- What it does: the fixed friction face of a holding brake. Springs press a lined disc against it.
- Datum: brake axis; angles from the horizontal.
- Lining: ring of 54 to 78 mm diameter, pressed on with 216 N.
- Three spacers, 7 mm diameter, on an 89 circle at 30, 150 and 270°, carry the plate; an M4 screw goes through each.
- A lead tube of 5 mm diameter passes at radius 45.5, 90°.
- A toothed hub of 30 mm diameter turns in the middle.
- The surrounding housing leaves 101.6 mm diameter.
- Torque: 2.1 N m on this face, at rest only.
- Dry, up to motor temperature.
- Yearly need: 5,000.

A flat ring with holes suits a blanking die, and DC01 strip blanks cleanly. Both faces are then ground: one so that the lining bears all round, the other so that the thickness is an even 2.8 mm. Phosphate protects the steel and adds only 3 µm to the friction face.

The ring runs from 50 to 99.5 mm. It covers the whole lining and stays about 1 mm clear of the housing. Three 4.5 mm holes take the screws.

A notch 7.4 mm wide lets the lead tube through with 1.2 mm on each side. Its bottom lies at radius 40.8, outside the lining's 39, so the friction track stays whole. There are three such notches, 120° apart like the holes, so the plate fits in any of its three positions and either way up.

The part in FreeCAD (millimetres):

```python
"""Brake plate."""

from math import cos, radians, sin

import FreeCAD as App
import Part
from FreeCAD import Vector

CLEARANCE = {3: 3.4, 4: 4.5, 5: 5.5}
BRAKE_D = 100
BRAKE_PCD = 89
BRAKE_SCREWS = [30, 150, 270]
NOTCH_W = 7.4
BACKING_T = 2.8
BACKING_ID = 50

Z = Vector(0, 0, 1)


def polar(r, angle):
    return Vector(r * cos(radians(angle)), r * sin(radians(angle)), 0)


def ring(inside, outside, height):
    # The rim's seam is turned to +y, where a notch removes it
    disc = Part.makeCylinder(outside / 2, height).rotated(Vector(), Z, 90)
    return disc.cut(Part.makeCylinder(inside / 2, height))


SPACER_HOLES = [polar(BRAKE_PCD / 2, a) for a in BRAKE_SCREWS]


def notches(angles, height):
    """Round-ended notches in a rim, on the spacers' circle."""
    r = NOTCH_W / 2
    low, high = Vector(0, -r, 0), Vector(0, r, 0)
    far_low, far_high = Vector(2 * NOTCH_W, -r, 0), Vector(2 * NOTCH_W, r, 0)
    outline = Part.Wire([
        Part.Arc(high, Vector(-r, 0, 0), low).toShape(),
        Part.LineSegment(low, far_low).toShape(),
        Part.LineSegment(far_low, far_high).toShape(),
        Part.LineSegment(far_high, high).toShape(),
    ])
    notch = Part.Face(outline).extrude(Z * height)
    return [
        notch.transformed(
            App.Placement(polar(BRAKE_PCD / 2, angle), App.Rotation(Z, angle)).toMatrix()
        )
        for angle in angles
    ]


BACKING_NOTCHES, BACKING_D = [a + 60 for a in BRAKE_SCREWS], BRAKE_D - 0.5

plate = ring(BACKING_ID, BACKING_D, BACKING_T)
for notch in notches(BACKING_NOTCHES, BACKING_T):
    plate = plate.cut(notch)
for hole in SPACER_HOLES:
    plate = plate.cut(Part.makeCylinder(CLEARANCE[4] / 2, BACKING_T, hole))

result = plate
Part.show(result)
```
